A technician unlatches and withdraws an optical module by this handle, with fibre cords plugged in and neighbours all round.

Measure x from the cage mouth (outward negative), z up from the module's lower face, y from the centre, in mm.
- It is fixed to two steel prongs 0.3 thick at y ±8.2, x -16.4 to -10.9, z 1.8 to 9.8, each with four 1.8 holes. Below z 7.3 they run on into the latch slider, straight as far as x -9.8. Small feet at their lower edge must stay free underneath.
- Module nose: ends at x -18, sides at y ±6.7, ledge at z 0.7. The handle slides 1.6 outward along it.
- A duplex plug up to 13 wide goes in between the prongs, axis z 4.0; its latch reaches z 9. Cords are up to 3 thick.
- Pull: 30 N. Reach: no further than x -73. Height: below z 12.
- Indoor air, 0 to 70 °C; 50,000 a year.

The plug's latch stands higher than the grip's underside, so the handle must bend out of the way while a cord goes in. That asks for an elastomer: TPU, moulded straight over the prongs. It fills their holes, which key it to the steel.

Two arms run forward 14.3 apart, which clears a 13 wide plug. Each is 2 x 2.6 with rounded corners, 4.8 mm², so half of 30 N gives 3.1 MPa. They join in a rounded loop whose outer end is at x -63.7, 45.7 beyond the nose.

The grip is a web 1.2 thick and about 10 long inside the loop, dished on both faces so fingers hold against the rim. The rim's underside is at z 7.0 and the web's inner edge dips to 6.9, so a 3 mm cord on the port axis passes below with 1.4 to spare.

The roots are 2.4 wide, about 1 of cover on each face of the steel. They stop at z 1.0, which leaves the undersides of the feet bare and 0.3 over the ledge.

The part in CadQuery (millimetres):

```python
"""Pull tab."""

from math import radians, tan
import cadquery as cq

WIDTH, HEIGHT = 18.35, 8.5
GAP = 0.1
CHEEK_Z = 0.7
SHEET = 0.3
BEND_R = 0.3
PLAY = 0.15
PUNCH_R = 0.2
PLATE_X = -8
ARM_Y, ARM_Z, ARM_H = 9.0, HEIGHT / 2, 6.1
JOG = 0.8
PRONG_X, PRONG_Z, PRONG_TOP = -16.4, 1.8, ARM_Z + ARM_H / 2
FLAG_END, FLAG_TOP = -10.9, 9.8  # each prong rises to the line of the tab's pull
FOOT_X, FOOT_END, FOOT_SIDE, FOOT_Z = -16, -13.5, 7.3, CHEEK_Z + PLAY  # rides on the nose under a slanted pull
KEY_HOLES, KEY_HOLE_D = [(x, z) for x in (-12.3, -15) for z in (4, 8.2)], 1.8  # the pull tab's hold
TAB_Y, TAB_W, TAB_H, TAB_R = 8.15, 2, 2.6, 0.7
TAB_WAVE = [(-26, 9.3), (-43.5, 6.1), (-57, 8.3)]  # x, z where the arms run level
TAB_X, GRIP_R, WEB_X, WEB_T, WEB_BOW, WEB_R = -62.7, 4.4, -51.7, 1.2, 0.4, 0.8
DISH_W, DISH_ANGLE = 2.4, 18
ROOT_X, ROOT_END, ROOT_Y, ROOT_Z, ROOT_TOP, ROOT_W, ROOT_R = -17.6, -10, ARM_Y - JOG, 1, 10.7, 2.4, 0.4


def lean(height, angle):
    return height * tan(radians(angle))


def make_prongs():
    """The slider's two prongs, each with its key holes and its foot."""
    outer, inner = ARM_Y - JOG + SHEET / 2, ARM_Y - JOG - SHEET / 2
    bend_y, bend_z = inner - BEND_R, FOOT_Z + SHEET + BEND_R
    flank = cq.Workplane("XZ", origin=(0, outer, 0))
    prong = (
        flank.polyline([(PRONG_X, PRONG_Z), (PLATE_X, PRONG_Z), (PLATE_X, PRONG_TOP),
                        (FLAG_END, PRONG_TOP), (FLAG_END, FLAG_TOP), (PRONG_X, FLAG_TOP)])
        .close()
        .extrude(SHEET)
        .edges("|Y")
        .fillet(PUNCH_R)
    )
    holes = (
        cq.Workplane("XZ", origin=(0, outer, 0))
        .pushPoints(KEY_HOLES)
        .circle(KEY_HOLE_D / 2)
        .extrude(SHEET)
    )
    foot = (
        cq.Workplane("YZ", origin=(FOOT_X, 0, 0))
        .moveTo(FOOT_SIDE, FOOT_Z)
        .lineTo(bend_y, FOOT_Z)
        .tangentArcPoint((outer, bend_z), relative=False)
        .lineTo(outer, PRONG_Z)
        .lineTo(inner, PRONG_Z)
        .lineTo(inner, bend_z)
        .tangentArcPoint((bend_y, FOOT_Z + SHEET), relative=False)
        .lineTo(FOOT_SIDE, FOOT_Z + SHEET)
        .close()
        .extrude(FOOT_END - FOOT_X)
    )
    return prong.cut(holes).union(foot).mirror("XZ", union=True)


def tab_wave(x_from, x_to, y=0):
    """The middle line of the pull tab's arms, in x and z: level at both ends, four arcs between."""
    wave = cq.Workplane("XZ", origin=(0, y, 0)).moveTo(x_from, TAB_WAVE[0][1]).lineTo(*TAB_WAVE[0])
    for a, b in zip(TAB_WAVE, TAB_WAVE[1:]):
        turn = ((a[0] + b[0]) / 2, (a[1] + b[1]) / 2)
        wave = wave.tangentArcPoint(turn, relative=False).tangentArcPoint(b, relative=False)
    return wave.lineTo(x_to, TAB_WAVE[-1][1]).wire().val()


cored = True

grip_z, inner, bend_x = TAB_WAVE[-1][1], TAB_Y - TAB_W / 2, TAB_X + GRIP_R + 1
below, above = lean(PRONG_TOP - ROOT_Z, 1), lean(ROOT_TOP - PRONG_TOP, 1)
bend = (
    cq.Workplane("XY", origin=(0, 0, grip_z))
    .moveTo(bend_x, TAB_Y)
    .lineTo(TAB_X + GRIP_R, TAB_Y)
    .tangentArcPoint((TAB_X, TAB_Y - GRIP_R), relative=False)
    .lineTo(TAB_X, GRIP_R - TAB_Y)
    .tangentArcPoint((TAB_X + GRIP_R, -TAB_Y), relative=False)
    .lineTo(bend_x, -TAB_Y)
    .wire()
    .val()
)
path = cq.Wire.assembleEdges(
    tab_wave(ROOT_X + 1, bend_x, TAB_Y).Edges()
    + bend.Edges()
    + tab_wave(ROOT_X + 1, bend_x, -TAB_Y).Edges()[::-1]
)

# the web of the grip, dished on both sides
web = (
    cq.Workplane("YZ", origin=(ROOT_X, 0, TAB_WAVE[0][1]))
    .rect(2 * TAB_Y, WEB_T)
    .sweep(tab_wave(ROOT_X, TAB_X), transition="transformed")
)
dish_h = TAB_H / 2 - GAP
dish_tip = dish_h - lean(DISH_W, DISH_ANGLE)
dish = (
    cq.Workplane("YZ", origin=(ROOT_X + 1, TAB_Y, TAB_WAVE[0][1]))
    .polyline([(0, -dish_h), (0, dish_h), (-DISH_W, dish_tip), (-DISH_W, -dish_tip)])
    .close()
    .sweep(path, transition="transformed")
)
outline = (
    cq.Workplane("XY")
    .moveTo((TAB_X + WEB_X + 2 * WEB_R) / 2, 0)
    .rect(WEB_X + 2 * WEB_R - TAB_X, 2 * TAB_Y)
    .extrude(ROOT_TOP)
    .edges("|Z")
    .edges("<X")
    .fillet(GRIP_R)
)
loop = (
    cq.Workplane("XY")
    .moveTo(WEB_X, -inner - GAP)
    .threePointArc((WEB_X + WEB_BOW, 0), (WEB_X, inner + GAP))
    .lineTo(0, inner + GAP)
    .lineTo(0, -inner - GAP)
    .close()
    .extrude(ROOT_TOP)
    .edges("|Z")
    .edges("<X")
    .fillet(WEB_R)
)
tab = web.union(dish).intersect(outline.cut(loop))

# arms and rim in one sweep
rim = (
    cq.Workplane("YZ", origin=(ROOT_X + 1, TAB_Y, TAB_WAVE[0][1]))
    .placeSketch(cq.Sketch().rect(TAB_W, TAB_H).vertices().fillet(TAB_R))
    .sweep(path, transition="transformed")
)
tab = tab.union(rim)

# roots, moulded over the slider's prongs
root = (
    cq.Workplane("YZ", origin=(ROOT_X, ROOT_Y, 0))
    .polyline([(ROOT_W / 2 - below, ROOT_Z), (ROOT_W / 2, PRONG_TOP), (ROOT_W / 2 - above, ROOT_TOP),
               (above - ROOT_W / 2, ROOT_TOP), (-ROOT_W / 2, PRONG_TOP), (below - ROOT_W / 2, ROOT_Z)])
    .close()
    .extrude(ROOT_END - ROOT_X)
    .edges("|X")
    .edges("<Z or >Z")
    .fillet(ROOT_R)
)
root_side = (
    cq.Workplane("XZ")
    .polyline([(ROOT_X + below + above, ROOT_Z), (ROOT_END - below, ROOT_Z), (ROOT_END, PRONG_TOP),
               (ROOT_END - above, ROOT_TOP), (ROOT_X, ROOT_TOP)])
    .close()
    .extrude(WIDTH, both=True)
)
tab = tab.union(root.intersect(root_side).mirror("XZ", union=True))
if cored:
    tab = tab.cut(make_prongs())

result = tab
```
